The rear end of each tail boom on an unmanned aircraft has to be closed against rain, and must have something to stand on when the tail is taken off and set down on the ground, with about 50 N on each boom. The boom ends at 58 mm outside and 56 mm inside diameter, widening slowly forward; the tail's saddle, which embraces only the boom's top and inboard side at an inner radius of 29.9 mm, ends 60 mm ahead of the boom's end and comes off square to the boom. Twenty-four a year are required.

A plug with a foot would part in the plane of its two axes, with a core for the hollow, but 24 a year don't pay for a mould. I sinter it in PA12, which is tough and stands scraping.

The body has a 29.4 mm radius. It covers the boom's edge by 0.4 mm, yet stays 0.5 mm inside the saddle's radius. It is 44 mm long, with a 16 mm radius at the end to ease the airflow. A spigot of 55.4 mm reaches 25 mm into the boom and leaves 0.3 mm a side for glue at the boom's edge, which grows to 0.6 mm at the spigot's front end as the boom widens.

The foot is a round post of 36 mm that points straight down, where the saddle is open. It ends 50 mm below the axis, with a 10 mm radius so that it slides instead of digging in. It is solid, so wear doesn't break through. The body is hollow from the front, with 3 mm left at the end.

The part in FreeCAD (millimetres):

```python
"""Boom cap. The origin lies on the boom's axis at its rear end; z points aft, x up."""

import FreeCAD as App
import Part
from FreeCAD import Vector

BOOM_X = 1904
BOOM_END_X = 3720
BOOM_D, BOOM_END_D, BOOM_WALL = 100, 58, 1
BOOM_LENGTH = BOOM_END_X - BOOM_X


def turned(points):
    """A turned piece from its outline, as (diameter, z) pairs."""
    corners = [Vector(d / 2, 0, z) for d, z in points]
    face = Part.Face(Part.makePolygon(corners + corners[:1]))
    return face.revolve(Vector(0, 0, 0), Vector(0, 0, 1), 360)


def boom_bore(z):
    return BOOM_D + (BOOM_END_D - BOOM_D) * z / BOOM_LENGTH - 2 * BOOM_WALL


bore = round(boom_bore(BOOM_LENGTH) - 0.6, 1)
cap = Part.makeCylinder(BOOM_END_D / 2 + 0.4, 44)
cap = cap.makeFillet(16, [e for e in cap.Edges if e.CenterOfMass.z > 43])

skid = Part.makeCylinder(36 / 2, 50, Vector(0, 0, 21), Vector(-1, 0, 0))
skid = skid.makeFillet(10, [e for e in skid.Edges if e.CenterOfMass.x < -49])

plug = turned([(0, 0), (bore, 0), (bore, -24), (bore - 2, -25), (0, -25)])
hollow = turned([(0, 41), (32, 41), (bore - 3.6, 30), (bore - 3.6, -26), (0, -26)])
cap = cap.fuse(skid).fuse(plug).removeSplitter()
cap = cap.cut(hollow).removeSplitter()

result = cap
Part.show(result)
```
